- Recesses an emergency stop button in a vehicle's body, so that people brushing past don't press it.
- The body panel is 5052 aluminium, 2 mm thick in one place and 3 mm in the other, with a round hole of 64 mm.
- The button needs a 22 mm panel hole. Its head is 44 mm across and stands 27 mm above its seat; its thread reaches 14 mm behind the seat and takes a nut 5 mm thick.
- The head must still stand 5 to 12 mm proud of the panel, for the palm.
- A blow of 300 N on the button.
- Wiped clean indoors; no gap may let water in round the recess.
- Needed: 200 a year.

The cup is round throughout, and 200 a year is too few for a pressing tool, so it is turned from 6061-T6 bar.

Its bore continues the panel's 64 mm hole and leaves 10 mm round the button's head for fingers. The floor lies 16 mm behind the panel's inner face. The head then stands 9 mm proud of the 2 mm panel and 8 mm proud of the 3 mm one, so one cup serves both.

A flange 78 mm across and 3 mm thick lies behind the panel, 7 mm wider than the hole all round. It is welded round its edge, which closes the joint to water.

The floor is 3 mm thick and backs the button right up to its 22.4 mm hole, where the blow arrives. With the 5 mm nut that uses 8 of the 14 mm of thread. The inside corner is eased by 2 mm, for wiping.

The model, in CadQuery:

```python
"""Stop cup."""

import cadquery as cq

POD_WALL = 3
CUP_D, CUP_DEPTH, STOP_HOLE = 64, 16, 22  # 22 panel hole, IEC 60947-5-1

outside, low = CUP_D + 2 * POD_WALL, -CUP_DEPTH - POD_WALL

flange = cq.Workplane("XY").circle((CUP_D + 14) / 2).extrude(-POD_WALL)
pocket = cq.Workplane("XY").circle(CUP_D / 2).extrude(-CUP_DEPTH).faces("<Z").edges().chamfer(2)

cup = (
    cq.Workplane("XY")
    .circle(outside / 2)
    .extrude(low)
    .faces("<Z")
    .edges()
    .chamfer(1)
    .union(flange)
    .cut(pocket)
    .faces("<Z")
    .workplane(origin=(0, 0, 0))
    .hole(STOP_HOLE + 0.4)
)

result = cup
```
